When a robot lifts a supply trolley, two upright pins on its table rise into two sockets under the trolley. Each socket has to pull the trolley into place and then hold it while it travels.

- Pin: 20 across, 18 high, its tip chamfered 5 × 45°. Its foot is level with the underside of the trolley's socket plate.
- The trolley may stand 15 mm aside and rolls on its own castors.
- Once lifted, it may shift by 1 mm.
- Socket plate: stainless, 3 thick. Nothing may hang below it, as the robot drives in close underneath.
- A shelf lies 28 above the plate's underside.
- Starting and braking push sideways with up to 1 kN on one pin.
- Washed and disinfected with the trolley. 300 a year.

The 15 mm of error sets the mouth. The pin's tip has a radius of 5, so the mouth needs a radius of 20, or 40 mm across. A 45° cone leads from there to a 22 mm bore, which leaves the pin 1 mm on each side. At 45° the rising pin pushes the trolley aside without jamming.

The cone is 9 mm deep. The pin's full diameter reaches 13 mm up, so 4 mm of it bears in the bore: 1,000 N over 4 × 20 mm is 12.5 MPa.

The part is round throughout, so it is turned from 304 bar and bored from its mouth. That steel stands washing and welds to the stainless plate. Its 44 mm rim is 6 mm high: 3 mm sit in the plate, flush below, and 3 mm stand above for the weld. Over the rim it tapers to a neck of 30 mm, a 4 mm wall round the bore. At 20 mm high it stays 8 mm under the shelf.

CAD program (FreeCAD, mm):

```python
"""Pin funnel."""

import FreeCAD as App
import Part
from FreeCAD import Vector

SOCKET_PLATE = (550, 450, 3)
FUNNEL_D, FUNNEL_MOUTH, FUNNEL_BORE, FUNNEL_WALL, FUNNEL_H = 44, 40, 22, 4, 20  # it draws in a pin that is 15 aside


def funnel_section():
    """Its outside and its inside, as radius and height from the mouth."""
    neck, land = FUNNEL_BORE / 2 + FUNNEL_WALL, 2 * SOCKET_PLATE[2]
    return ([(FUNNEL_D / 2, 0), (FUNNEL_D / 2, land), (neck, land + FUNNEL_D / 2 - neck), (neck, FUNNEL_H)],
            [(FUNNEL_MOUTH / 2, 0), (FUNNEL_BORE / 2, (FUNNEL_MOUTH - FUNNEL_BORE) / 2), (FUNNEL_BORE / 2, FUNNEL_H)])


outside, inside = funnel_section()
points = [Vector(r, 0, z) for r, z in outside + inside[::-1]]
section = Part.Face(Part.makePolygon(points + points[:1]))
funnel = section.revolve(Vector(0, 0, 0), Vector(0, 0, 1), 360)

result = funnel
Part.show(result)
```
